A robot's arm is bolted on through a 46 mm hole in its outer shell, at the shoulder, and a coloured cover has to hide that hole for good; 400 a year. Measure along the arm from the shoulder's axis, and outward from the arm's flat seam. The shell is smooth, with elliptical cross-sections centred 6 mm behind the seam. Half width and height are 53 and 34 at -40 mm, 66 and 45 at 0, 68 and 50 at 60, 62 and 53 at 170, 47 and 44 at 300. It ends at -67 and 467 mm. The cover is fitted after the arm is bolted on. The arm swings among visitors, so no edge may catch a sleeve.

The cover is a thin skin that copies the shell, formed over the arm's own shape so that it lies close everywhere. It is 1.5 mm ABS, painted, and bonded with 0.1 mm of glue; screws would only need hiding again.

It has to cover 23 mm round the shoulder's axis. I let it run on down the arm, so that it looks like a coloured panel and not like a plug. Its rim lies in one plane, 32 mm above the seam at the shoulder and rising by 3 degrees towards the tip. A plane rim is simple to mark and route.

A full 1.5 mm step would catch cloth. Trimming the outline where the rim's plane lies a third of the wall above the glue would take off the sharp edge but not the step: the skin's outer corner would still stand 1.6 mm off the shell, over a gap that opens to 0.6 mm. The outline is therefore trimmed further in, where the rim's plane meets the arm, so that the skin lies on its glue right to the edge. The cut still runs square to the rim's plane, which leans it back a little from the sleeve. The outer face is bevelled from 1.5 mm thick to 0.5 mm at the edge, over about 3 mm along the sides and up to 9 mm at the tip. The corner that is left, 0.6 mm off the shell, is rounded to 0.3 mm with abrasive before painting, and the glue is wiped flush with the edge.

Once bonded, it isn't meant to come off, so the arm needs another way of release at the shoulder.

CAD program (CadQuery, mm):

```python
"""Arm cap, drawn with its rim on z = 0. The origin is on the shoulder's axis, 32 above the arm's seam; x runs along the rim towards the tip, at 3 degrees to the seam."""

import math
import cadquery as cq


def sin(a):
    return math.sin(math.radians(a))


def cos(a):
    return math.cos(math.radians(a))


BOND = 0.1  # glue line
ARM_SUNK = 6
ARM_ROWS = [(-67, 0, 0), (-40, 53, 34), (0, 66, 45), (60, 68, 50), (170, 62, 53), (300, 47, 44), (410, 28, 26), (450, 18, 15), (467, 0, 0)]  # x, half width, height
CAP_Z = 32
CAP_SLOPE = 3
CAP_WALL = 1.5
CAP_EDGE, CAP_STEEP = 0.5, 2  # thickness at the rim; the bevel climbs from the rim's plane so many times as steeply as the arm


def arm_line(column, inset):
    """Half width (1) or height (2) of the arm as a function of x, moved in by inset."""
    middle, half = (ARM_ROWS[0][0] + ARM_ROWS[-1][0]) / 2, (ARM_ROWS[-1][0] - ARM_ROWS[0][0]) / 2
    turns = [math.degrees(math.acos((middle - r[0]) / half)) for r in ARM_ROWS]
    curve = cq.Edge.makeSpline([cq.Vector(a, r[column], 0) for a, r in zip(turns, ARM_ROWS)], parameters=turns)
    line = [cq.Vector(middle - half * cos(q.x), q.y, 0) for q in (curve.positionAt(k / 300) for k in range(301))]
    before, after = cq.Vector(line[1].x, -line[1].y, 0), cq.Vector(line[-2].x, -line[-2].y, 0)
    points = [q + (b - a).normalized().cross(cq.Vector(0, 0, inset)) for a, q, b in zip([before, *line], line, [*line[1:], after])]

    def at(x):
        i = sum(q.x <= x for q in points)
        a, b = points[i - 1], points[i]
        return a.y + (b.y - a.y) * (x - a.x) / (b.x - a.x)

    return at


def arm_body(inset, steep=1):
    """The arm's outer half, lofted through ellipses and placed in the cap's frame. Steep stretches it from the cap's rim plane, for the bevel."""
    width, height = arm_line(1, inset), arm_line(2, inset)
    start, end = ARM_ROWS[0][0] + inset, ARM_ROWS[-1][0] - inset
    sections = []
    for turn in range(2, 180, 4):
        x = (start + end) / 2 - (end - start) / 2 * cos(turn)
        w, h = width(x), height(x)
        rim = CAP_Z + x * math.tan(math.radians(CAP_SLOPE))
        points = [cq.Vector(x, w * sin(a), rim + steep * (-ARM_SUNK - h * cos(a) - rim)) for a in range(0, 360, 15)]
        edge = cq.Edge.makeSpline(points, periodic=True, parameters=list(range(25)))
        sections.append(cq.Wire.assembleEdges([edge]))
    return (
        cq.Workplane(obj=cq.Solid.makeLoft(sections))
        .translate((0, 0, -CAP_Z))
        .rotate((0, 0, 0), (0, 1, 0), CAP_SLOPE)
    )


def cap_outline():
    """Where the cap is trimmed: the arm's own outline on the rim's plane."""
    return cq.Workplane(obj=arm_body(0).val().intersect(cq.Face.makePlane(1200, 1200))).faces()


def make_arm_cap():
    return (
        arm_body(-BOND - CAP_WALL)
        .intersect(cap_outline().extrude(CAP_Z, combine=False))
        .intersect(arm_body(-(BOND + CAP_EDGE) / CAP_STEEP, steep=CAP_STEEP))  # the bevel; its corner is rounded to 0.3 with abrasive
        .cut(arm_body(-BOND))
    )


result = make_arm_cap()
```
